A toy robot's left drive is a closed block on a brick grid. This part is its lower shell. Datum: middle of the underside; x across, y along, z up.

- The block fills 32 x 80 mm of grid and takes 2 x 5 studs from below (pitch 16, 9.4 across, 4.5 high).
- The gearbox lies from x -6.7 to 13.9, y -36.8 to 30.5, z 6.2 to 32.2. At y -24, z 19.2 its 15.2 mm dome ends at x -14.1, and an 11.0 mm collar leaves toward -x.
- A cover brings the top from z 36.9 and the -x side up to x -12.9. Its locating tabs reach y ±38.1 and x 14.1. Two bosses stand at z 6.2, at x -11.4, y -8 and 24, for 2.2 mm screws from below with 4.2 mm heads.
- A 4.5 mm square strain relief leaves the +y end at x 8, just under the cover.
- A knock on the wheel pulls up to 115 N on one screw.
- 20,000 a year; indoor play.

Gearbox, lead and cover should all go in from above, so the tub is a floor with two ends and one side, open toward the output. It is moulded in ABS, which grips studs and takes knocks.

The underside is a brick's: a 6.2 mm skirt with a 1.5 mm floor, tubes between the studs and short ribs on the walls. The upper walls go from about 1.9 mm at the floor to 1.3 at the rim, since both faces have draft.

On the output side only a tab rises, to the shaft's height, with a half-round seat of 11.3 mm for the collar. The cover closes the other half, so the gearbox needn't be threaded through a hole. Ribs 5 mm high hold the gearbox in place.

The lead's notch is open at the rim, and the cover traps the strain relief. At 115 N a screw head presses on 8.9 mm2 of floor, or 13 MPa, which ABS bears.

The model, in CadQuery:

```python
"""Left motor tub."""

from math import radians, sqrt, tan
import cadquery as cq

PITCH = 16.0  # large-format brick standard: stud pitch
CELL = 2 * PITCH
COURSE = 19.2  # large-format brick standard: stacking height
STUD_D = 9.4
GAP = 0.1  # each side of a brick stands this far inside its cell
WALL = 1.5
DRAFT = 0.5  # degrees
EDGE = 0.3
ROOT, RIB_ROOT = WALL / 2, 0.5  # radii inside: between wall and floor, and at the foot of tubes
GRIP = 0.04  # tube and wall ribs press this far into a stud; brick moulds are tuned until each size that grips holds +-0.01 across
TUBE_D = 2 * (PITCH / sqrt(2) - STUD_D / 2 + GRIP)
TUBE_BORE, TUBE_DRAFT = 11.0, 0.6
RIB_T = 1.2
SIDE = CELL - 2 * GAP
SKIRT = 6.2  # height of a block's stud-taking underside, floor included
CLEAR_D = 2.5
NOTCH = 4.5
MOTOR_BLOCK_L, MOTOR_BLOCK_H, OUTPUT_Z = 5 * PITCH, 2 * COURSE, COURSE
OUTPUT_Y = PITCH - MOTOR_BLOCK_L / 2
BLOCK_CORNER = 3.0
BLOCK_HOLE_D = 11.3
BLOCK_SCREW_X, BLOCK_SCREW_YS = 11.4, (-8.0, 24.0)
BLOCK_CABLE_X = -8.0
GEARBOX_X = -5.0  # the gearbox's parting, from the block's middle
CASE_FRONT = -12.8
CASE_BACK = 54.5
LID_DEPTH = 11.7


def lean(height, draft=DRAFT):
    return abs(height) * tan(radians(draft))


def pad(length, width, z0, z1, at=((0, 0),)):
    """Rectangular bosses or pockets that narrow from z0 toward z1."""
    return cq.Workplane("XY", origin=(0, 0, z0)).pushPoints(at).rect(length, width).extrude(z1 - z0, taper=DRAFT)


def rounded_pad(length, width, z0, z1, radius, x=0):
    """A pad with rounded corners."""
    outline = cq.Sketch().rect(length, width).vertices().fillet(radius)
    return cq.Workplane("XY", origin=(x, 0, z0)).placeSketch(outline).extrude(z1 - z0, taper=DRAFT)


BLOCK_LENGTH, BLOCK_RIM, BLOCK_SIDE, BLOCK_SEAM = MOTOR_BLOCK_L - 2 * GAP, MOTOR_BLOCK_H - WALL, SIDE / 2 - WALL, SIDE / 2 - BLOCK_CORNER
BLOCK_SCREWS = [(BLOCK_SCREW_X, y) for y in BLOCK_SCREW_YS]

# The underside takes studs as a brick does.
top = SKIRT - WALL
pocket = rounded_pad(SIDE - 2 * WALL, BLOCK_LENGTH - 2 * WALL, 0, top, BLOCK_CORNER - WALL).faces(">Z").edges().fillet(ROOT)
tub = rounded_pad(SIDE, BLOCK_LENGTH, SKIRT, 0, BLOCK_CORNER).cut(pocket)

less = lean(top, TUBE_DRAFT)
tube = (
    cq.Workplane("XZ")
    .polyline([(TUBE_BORE / 2, 0), (TUBE_D / 2 - EDGE, 0), (TUBE_D / 2, EDGE), (TUBE_D / 2 + less, top), (TUBE_BORE / 2 - less, top)])
    .close()
    .revolve(360, (0, 0, 0), (0, 1, 0))
)
for j in range(4):
    tub = tub.union(tube.translate((0, (j - 1.5) * PITCH, 0)))
tub = (
    tub.edges("%CIRCLE")
    .filter(lambda e: abs(e.Center().z - top) < 0.01 and e.radius() > TUBE_BORE / 2 - 0.5)
    .fillet(RIB_ROOT)
)

# The short ribs inside the walls that grip the studs below.
near_x, far_x = PITCH / 2 + STUD_D / 2 - GRIP, SIDE / 2 - WALL / 2
near_y, far_y = 2 * PITCH + STUD_D / 2 - GRIP, BLOCK_LENGTH / 2 - WALL / 2
spread = 2 * lean(top)
rib_plane = cq.Workplane("XY", origin=(0, 0, top))
side_ribs = rib_plane.rarray(near_x + far_x, PITCH, 2, 5).rect(far_x - near_x + spread, RIB_T + spread).extrude(-top, taper=DRAFT)
end_ribs = rib_plane.rarray(PITCH, near_y + far_y, 2, 2).rect(RIB_T + spread, far_y - near_y + spread).extrude(-top, taper=DRAFT)
tub = tub.union(side_ribs).union(end_ribs)

# Floor, ends and inner side of the block whose output points to +x. The gearbox lies on the floor, between ribs.
room = (
    rounded_pad(SIDE + 4, BLOCK_LENGTH - 2 * WALL - 0.2, BLOCK_RIM, SKIRT, BLOCK_CORNER - WALL, x=WALL + 2.1)
    .faces("<Z")
    .edges()
    .fillet(ROOT)
)
output_hole = cq.Workplane("YZ", origin=(BLOCK_SIDE - 1, OUTPUT_Y, OUTPUT_Z)).circle(BLOCK_HOLE_D / 2).extrude(PITCH - BLOCK_SIDE + 1)
screw_holes = cq.Workplane("XY", origin=(0, 0, SKIRT)).pushPoints(BLOCK_SCREWS).circle(CLEAR_D / 2).extrude(-WALL, taper=DRAFT)

tub = (
    tub.union(rounded_pad(SIDE, BLOCK_LENGTH, SKIRT, BLOCK_RIM, BLOCK_CORNER))
    .cut(room)
    .cut(pad(6, MOTOR_BLOCK_L + 2, BLOCK_RIM, SKIRT, [(BLOCK_SEAM - GAP - lean(BLOCK_RIM - SKIRT) + 3, 0)]))
    .union(pad(WALL, BLOCK_HOLE_D + 2.6, SKIRT, OUTPUT_Z, [(SIDE / 2 - WALL / 2, OUTPUT_Y)]))
    .cut(output_hole)
    .union(pad(RIB_T, 8, SKIRT, SKIRT + 5, [(GEARBOX_X + LID_DEPTH + 0.7, OUTPUT_Y + y) for y in (10, 36)]))
    .union(pad(RIB_T, 2.4, SKIRT, SKIRT + 5, [(GEARBOX_X + x, OUTPUT_Y + y) for x in (-3, 6) for y in (CASE_FRONT - 1.3, CASE_BACK + 1.3)]))
    .cut(pad(NOTCH + 0.1, 8, BLOCK_RIM, BLOCK_RIM - NOTCH, [(BLOCK_CABLE_X, BLOCK_LENGTH / 2)]))
    .cut(screw_holes)
)

result = tub.mirror("YZ")
```
